Outer body of a delivery robot's upper half; its front carries a printed face. Datum: centre of the foot, x across, y rearward, mm.
- Foot within 510×540, corner radius 140. Top about 357 up at the centre.
- Brackets get bonded inside the foot.
- A tub, 327×279, centred at y −27, hangs through the top; its flange is 344×296.
- A 348×334 lid, centred at y −23, closes over it. Drinks spilt there must run forward to two drains, 4 bore, at x ±36, beside a 47×10 kerb at y −184 that surrounds the lid's catch.
- Two 12 wide hinge arms at x ±51, one with a cable outside it, sweep back to y 133.5.
- To keep a spill out of the body, a rubber kerb 5 high, 136 wide and back to y 139.5, gets bonded round the arms' openings, and a foam seal under the tub's flange.
- Front, up the face: status light 98×12 upright at 117, camera window 20 diameter at 214.
- Rear: 16 mm stop button at x −110, 328 up the face, its 27 tall head within the foot's outline; warm air must escape.
- 300 a year.

A smooth body half a metre wide, 300 times a year, points to vacuum forming. ABS sheet takes paint and graphics well, and all openings are routed or drilled afterwards, so the tool stays plain.

The foot is 506 × 536 mm and the walls lean in 5 degrees. That releases the part from its tool and leaves room at the back for the stop button's head. The shoulder has a 20 mm radius, so the 3 mm wall isn't drawn thin there.

The top falls 4 degrees to the front. The lid lies in a recess 8 mm deep with 45 degree sides, so the recess is a gutter that leads a spill to the drain holes at its lowest edge. The tub's mouth is 333 × 285 mm, and two 20 mm notches at its rear let the hinge arms swing, with room for the cable. A 48 × 11 mm slot takes the kerb round the lid's catch. The notches and this slot cut into the gutter, so it keeps a spill out of the body only once both kerbs and the tub's seal are on. Eight slots of 60 × 6 mm low in the rear wall let air out.

The model, in FreeCAD:

```python
"""Cargo shell. Its foot lies at z = 270."""

import math
import FreeCAD as App
import Part
from FreeCAD import Vector


def sin(angle):
    return math.sin(math.radians(angle))


def cos(angle):
    return math.cos(math.radians(angle))


def tan(angle):
    return math.tan(math.radians(angle))


def pair(x, y):
    return [(-x, y), (x, y)]


def pos(x, y, z=0.0):
    return App.Placement(Vector(x, y, z), App.Rotation())


def rot(axis, angle):
    return App.Placement(Vector(0, 0, 0), App.Rotation(axis, angle))


X, Z = Vector(1, 0, 0), Vector(0, 0, 1)

PLAN = (510, 540, 140, 1000)
WALL = 3
CARGO_Z, CARGO_IN, TAPER, SHOULDER_R = 270, 2, 5, 20
TOP_Z, TOP_SLOPE = 627, 4  # the top rises to the rear
RECESS, RECESS_R = 8, 7  # the lid's seat
EYE_D, EYE_UP = 20, 214  # up the face from its lower edge
BAR, BAR_UP = (98, 12), 117
VENT, VENT_X, VENT_Z, VENT_PITCH, VENTS = (60, 6), 72, 318, 14, 4
STOP_UP, STOP_TURN, STOP_HOLE = 328, 6.5, 16.2  # a 16 mm stop button under the rear shoulder, where it stays inside the foot's outline
LID_PLAN = (348, 334, 105, 700)
LID_Y = -23
BIN_PLAN = (322, 274, 75, 700)
BIN_Y = -27
BIN_LIP = 5
COLLAR_BORE = (44, 7)
COLLAR_T = 1.5
COLLAR_PLAY = 0.5
DRAINS = pair(36, -1.5)
DRAIN_BORE = 4
NECK_X = 51.2
NECK_ROOM, NECK_ROOM_END = 20, 136
STRIKER_Y = -161
CUT = 40  # the openings in the top are cut this far above and below TOP_Z


def corner_centre(plan):
    """The centre of a plan's rear right corner."""
    width, length, corner, crown = plan
    a, b = width / 2 - crown, length / 2 - crown
    apart = math.hypot(a, b)
    reach = math.sqrt((crown - corner) ** 2 - apart**2 / 4)
    return Vector(a / 2 - b / apart * reach, b / 2 - a / apart * reach, 0)


TOP = pos(0, 0, TOP_Z) * rot(X, TOP_SLOPE)
FACE = pos(0, CARGO_IN - PLAN[1] / 2, CARGO_Z) * rot(X, 90 - TAPER)
BACK = rot(Z, 180) * FACE
GUTTER = TOP * pos(0, 0, -RECESS)  # the lid's seat
COLLAR = GUTTER * pos(0, LID_Y + STRIKER_Y)
STOP = pos(0, PLAN[1] / 2 - PLAN[3]) * rot(Z, STOP_TURN) * pos(0, PLAN[3] - PLAN[1] / 2) * BACK * pos(0, STOP_UP)
XZ = rot(X, 90)


def crowned(plan, inset=0.0, y=0.0, z=0.0):
    """A plan of four crowned sides and four round corners, drawn in by inset."""
    width, length, corner, crown = plan
    a, b, centre = width / 2 - crown, length / 2 - crown, corner_centre(plan)
    p, q = [centre + (centre - c).normalize() * (corner - inset) for c in (Vector(a, 0, 0), Vector(0, b, 0))]
    m = centre + ((p + q) * 0.5 - centre).normalize() * (corner - inset)
    side, end = Vector(width / 2 - inset, 0, 0), Vector(0, length / 2 - inset, 0)

    def at(v, sx, sy):
        return Vector(sx * v.x, sy * v.y + y, z)

    points = [
        at(p, 1, -1), at(side, 1, 1), at(p, 1, 1), at(m, 1, 1),
        at(q, 1, 1), at(end, 1, 1), at(q, -1, 1), at(m, -1, 1),
        at(p, -1, 1), at(side, -1, 1), at(p, -1, -1), at(m, -1, -1),
        at(q, -1, -1), at(end, 1, -1), at(q, 1, -1), at(m, 1, -1),
        at(p, 1, -1),
    ]
    return Part.Wire([Part.Arc(*points[i:i + 3]).toShape() for i in range(0, 16, 2)])


def lying_in(part, plane):
    to_local = plane.inverse()
    return next(f for f in part.Faces if isinstance(f.Surface, Part.Plane) and abs(to_local.multVec(f.CenterOfMass).z) < 1e-3)


def cargo_body(wall=0.0, below=0.0):
    top, seat = TOP * pos(0, 0, -wall), TOP * pos(0, 0, -RECESS - wall)
    inset = CARGO_IN + wall / cos(TAPER) - below * tan(TAPER)
    height = TOP_Z - CARGO_Z + below + 30
    body = Part.makeLoft([
        crowned(PLAN, inset, 0, CARGO_Z - below),
        crowned(PLAN, inset + height * tan(TAPER), 0, CARGO_Z - below + height),
    ], True, True)
    above = Part.makeBox(800, 800, 200, Vector(-400, -400, 0))
    body = body.cut(above.transformed(top.toMatrix()))
    body = body.makeFillet(SHOULDER_R - wall, lying_in(body, top).Edges)

    inset = -wall * tan(22.5)
    recess = Part.makeLoft([
        crowned(LID_PLAN, inset, LID_Y),
        crowned(LID_PLAN, inset - RECESS - 2, LID_Y, RECESS + 2),
    ], True, True).transformed(seat.toMatrix())
    recess = recess.makeFillet(RECESS_R - WALL + wall, lying_in(recess, seat).Edges)
    body = body.cut(recess)

    rim = lying_in(body, top)
    inner = next(w for w in rim.Wires if not w.isSame(rim.OuterWire))
    return body.makeFillet(RECESS_R - wall, inner.Edges)


def rounded_block(width, length, radius, x, y):
    """A block through the top, centred on x and y, with round upright edges."""
    block = Part.makeBox(width, length, 2 * CUT, Vector(x - width / 2, y - length / 2, TOP_Z - CUT))
    upright = [e for e in block.Edges if abs(e.Vertexes[0].Z - e.Vertexes[1].Z) > 1]
    return block.makeFillet(radius, upright)


def mouth():
    # with notches for the goosenecks
    opening = Part.Face(crowned(BIN_PLAN, -BIN_LIP - 0.5, BIN_Y, TOP_Z - CUT)).extrude(Vector(0, 0, 2 * CUT))
    return [opening] + [rounded_block(NECK_ROOM, 2 * NECK_ROOM, 4, x, y - NECK_ROOM) for x, y in pair(NECK_X + 2, NECK_ROOM_END)]


def striker_slot():
    grown = COLLAR_T + COLLAR_PLAY
    y = (COLLAR * pos(0, 0, -WALL / 2)).Base.y
    return rounded_block(COLLAR_BORE[0] + 2 * grown, COLLAR_BORE[1] + 2 * grown, 1.5 + grown, 0, y)


def slot(length, width, place):
    """A slot's face, lying along the x of its place."""
    r = width / 2
    a = length / 2 - r
    edges = [
        Part.LineSegment(Vector(-a, -r, 0), Vector(a, -r, 0)),
        Part.Arc(Vector(a, -r, 0), Vector(a + r, 0, 0), Vector(a, r, 0)),
        Part.LineSegment(Vector(a, r, 0), Vector(-a, r, 0)),
        Part.Arc(Vector(-a, r, 0), Vector(-a - r, 0, 0), Vector(-a, -r, 0)),
    ]
    return Part.Face(Part.Wire([e.toShape() for e in edges])).transformed(place.toMatrix())


def vents():
    places = [p for k in range(VENTS) for p in pair(VENT_X, VENT_Z + k * VENT_PITCH)]
    return [slot(*VENT, XZ * pos(*p)).extrude(Vector(0, PLAN[1], 0)) for p in places]


def bar_slot():
    z = FACE.multVec(Vector(0, BAR_UP, -WALL / 2)).z
    return slot(*BAR, XZ * pos(0, z) * rot(Z, 90)).extrude(Vector(0, -PLAN[1], 0))


def bore(radius, place):
    """A cylinder through the wall, centred on its place."""
    return Part.makeCylinder(radius, 4 * WALL, Vector(0, 0, -2 * WALL)).transformed(place.toMatrix())


shell = cargo_body().cut(cargo_body(WALL, 5))
shell = shell.cut(mouth() + [striker_slot()])
shell = shell.cut([bore(DRAIN_BORE / 2 + 0.5, COLLAR * pos(*p)) for p in DRAINS])
shell = shell.cut([bar_slot()] + vents())
shell = shell.cut([bore(EYE_D / 2, FACE * pos(0, EYE_UP)), bore(STOP_HOLE / 2, STOP)])

result = shell
Part.show(result)
```
